Each leg of a folding toy quadcopter needs a light spring that swings it out to its stop and lets a child fold it back.
- The spring sits round a hinge pin, knurled there to 1.6 mm, in a slot 2.5 mm wide in the leg.
- Fixed side: a level face 2.5 mm above the pin's axis, running inward to 3.9 mm from that axis.
- Moving side: a wall in the leg, parallel to the leg and 1.55 mm outward of the pin's axis, reaching 5.5 mm down.
- With the leg out, the leg stands 25.5° from plumb. Folded, it is plumb.
- At the outer stop it must give at least 0.4 mN m, to hold up a leg of about 0.8 g. Folded, it should stay under 3 mN m.
- No fastening: the pin and the two faces hold it.
- 400,000 a year, in dry rooms.

I use a torsion spring of 0.3 mm stainless spring wire, coiled and bent in one operation. Its mean radius is 1.05 mm, so the inside is 1.8 mm and runs free on the pin.

It has about 4.1 turns, and its legs bend like another 0.4, which gives 190,000 × 0.3⁴ / (64 × 2.1 × 4.5) = 2.5 mN m per radian. With 15° of preload it holds the leg out with 0.7 mN m. Folding adds 25.5° and brings it to 1.8 mN m, where the wire sees about 760 MPa, well inside what hard spring wire bears.

The coils are pitched at 0.36 mm, so they don't rub. Over its leg tips the spring is 2.2 mm wide, inside the 2.5 mm slot. Both legs are straight and 4 mm long, and each touches its face with the tip. The shape drawn is the free one, to which the spring is wound, with its legs 155.5° apart. Fitted, with the quadcopter's leg on its outer stop, they are pressed together to 140.5°, and these 15° are the preload. Wound at 140.5°, the spring would give no torque there and miss the 0.4 mN m.

The model, in FreeCAD:

```python
"""Leg spring as wound, before it is fitted. Torsion spring about z, the hinge pin's axis; its first leg is for the fixed face, its last for the wall in the quadcopter's leg"""

import math
import FreeCAD as App
import Part
from FreeCAD import Vector

ROOT_W = 5
LEG_SPLAY = 25.5
SPRING_WALL_X = 1.55
SPRING_WIRE = 0.3
SPRING_R = 1.05
SPRING_PITCH = 0.36
SPRING_COILS = 4
SPRING_LEG = 4
SPRING_PRELOAD = 15     # degrees by which the fitted spring is wound up with the quadcopter's leg on its outer stop
COVER_Z = ROOT_W / 2


def tip_angle(reach):
    """How far a spring leg leans from a face this far from the pin when its tip lies on it."""
    return math.degrees(math.asin((reach - SPRING_WIRE / 2) / math.hypot(SPRING_LEG, SPRING_R)) - math.atan2(SPRING_R, SPRING_LEG))


SPRING_LEANS = tip_angle(COVER_Z), tip_angle(SPRING_WALL_X)
SPRING_WRAP = 360 * SPRING_COILS + 90 - LEG_SPLAY - sum(SPRING_LEANS) - SPRING_PRELOAD
SPRING_W = SPRING_PITCH * SPRING_WRAP / 360

helix = Part.makeHelix(SPRING_PITCH, SPRING_W, SPRING_R)
helix.translate(Vector(0, 0, -SPRING_W / 2))
coil = helix.Edges[0]
start, end = coil.valueAt(coil.FirstParameter), coil.valueAt(coil.LastParameter)
start_dir, end_dir = coil.tangentAt(coil.FirstParameter), coil.tangentAt(coil.LastParameter)

first_tip = start - start_dir * SPRING_LEG
first = Part.makeLine(first_tip, start)
last = Part.makeLine(end, end + end_dir * SPRING_LEG)
wire = Part.Wire([first, coil, last])

profile = Part.Wire([Part.makeCircle(SPRING_WIRE / 2, first_tip, start_dir)])
spring = wire.makePipeShell([profile], True, False)

result = spring
Part.show(result)
```
